Between the patient valve and the breathing filter of a ventilator we need a connecting piece with an outlet for measuring airway pressure.

Zero is its face on the valve's side. The valve has a 22 mm male cone to ISO 5356-1: 22.37 mm in diameter 15 mm from its tip, taper 1 in 40, 21 mm long. It is pushed in 16 mm by hand. The filter has the matching socket. Its mouth lies 44.5 mm from zero, and it takes a male cone 16 mm deep.

The pressure outlet leaves at right angles between the two and holds a silicone hose of 3.5 mm bore and 6.5 outside. The passage should be at least 15 mm wide. The patient breathes through this piece, so it must be airtight at 50 mbar and safe in contact with breathing air. We need 30 a year.

Breathing air and tight cones rule out filament, which can leak between its layers. The piece is printed in a biocompatible resin, standing on its wide end, and both cones are then turned to gauge. A print at finished size would leave nothing to turn, so the model is the piece as printed: the socket's wall and the last 21 mm of the outer taper are each 0.3 mm thicker than when finished. The sizes below are those after turning.

Its length follows from the neighbours: 44.5 + 16 = 60.5 mm. The valve's end is a socket 21 mm deep in a collar 28 mm across, with (28 − 22.4)/2 = 2.8 mm of wall at the mouth. The other end is one long 1 in 40 taper down to the filter. The bore through it is 16 mm, which leaves 3 mm of wall at the tip.

The pressure outlet sits 25.5 mm from zero. Its 2 mm bore is there clear of the socket's end and so can't be covered by the valve's cone. A 7 mm boss carries a barb with a 5.5 mm crest on a 4.5 mm stem. The hose stretches by 2 mm over the crest, and the sharp back holds it.

The model, in CadQuery:

```python
"""Adapter, as printed, with stock on both cones."""

import cadquery as cq

LEAD_IN = 0.5
STOCK = 0.3  # on the wall of both cones, turned off after printing
CONE_D, CONE_GAUGE, CONE_L, TAPER = 22.37, 15, 21, 1 / 40  # ISO 5356-1, 22 mm: this diameter at a socket's mouth and so far from a cone's tip; length of both
CONE_IN = 16  # pushed home by hand, a cone wedges 1 past its gauge plane
ADAPTER_X, ADAPTER_D, ADAPTER_COLLAR, ADAPTER_BORE = 37, 28, 22.5, 16
TAP_AT = 25.5
TAP_BOSS = 7
TAP_ROOT = 14.5
BARB_D, BARB_STEM, BARB_TIP, BARB_BORE, BARB_L, BARB_NOSE = 5.5, 4.5, 3.2, 2, 8, 4
FILTER_X = -7.5
ADAPTER_L = ADAPTER_X - FILTER_X + CONE_IN
PRINTED_LEAD_IN = LEAD_IN + STOCK  # so deep that LEAD_IN is left after turning


def turned(*profile):
    """Revolves a half section of (radius, z) about z."""
    return cq.Workplane("XZ").polyline(profile).close().revolve(360, (0, 0), (0, 1))


cone = lambda z: (CONE_D + (z - CONE_GAUGE) * TAPER) / 2  # radius of a 22 mm cone, that far from its tip
cone_socket = lambda z: cone(CONE_GAUGE - z)  # and of its socket, that far from the mouth


def make_barb(crest):  # it stands on z = 0, with a sharp back
    return turned((0, 0), (BARB_STEM / 2, 0), (BARB_STEM / 2, BARB_L - BARB_NOSE), (crest / 2, BARB_L - BARB_NOSE), (BARB_TIP / 2, BARB_L), (0, BARB_L))


adapter = turned(
    (cone_socket(0) + LEAD_IN, 0), (ADAPTER_D / 2 - LEAD_IN, 0), (ADAPTER_D / 2, LEAD_IN), (ADAPTER_D / 2, ADAPTER_COLLAR), (cone(ADAPTER_L - ADAPTER_COLLAR), ADAPTER_COLLAR),
    (cone(CONE_L), ADAPTER_L - CONE_L), (cone(CONE_L) + STOCK, ADAPTER_L - CONE_L), (cone(PRINTED_LEAD_IN) + STOCK, ADAPTER_L - PRINTED_LEAD_IN),
    (cone(0) - LEAD_IN, ADAPTER_L), (ADAPTER_BORE / 2, ADAPTER_L), (ADAPTER_BORE / 2, CONE_L), (cone_socket(CONE_L) - STOCK, CONE_L), (cone_socket(PRINTED_LEAD_IN) - STOCK, PRINTED_LEAD_IN))

# pressure tap
boss = cq.Workplane("YZ", origin=(TAP_ROOT, 0, TAP_AT)).circle(TAP_BOSS / 2).extrude(-(TAP_ROOT - ADAPTER_BORE / 2 - 1))
barb = make_barb(BARB_D).rotate((0, 0, 0), (0, 1, 0), 90).translate((TAP_ROOT, 0, TAP_AT))
bore = cq.Workplane("YZ", origin=(0, 0, TAP_AT)).circle(BARB_BORE / 2).extrude(TAP_ROOT + BARB_L)

result = adapter.union(boss).union(barb).cut(bore)
```
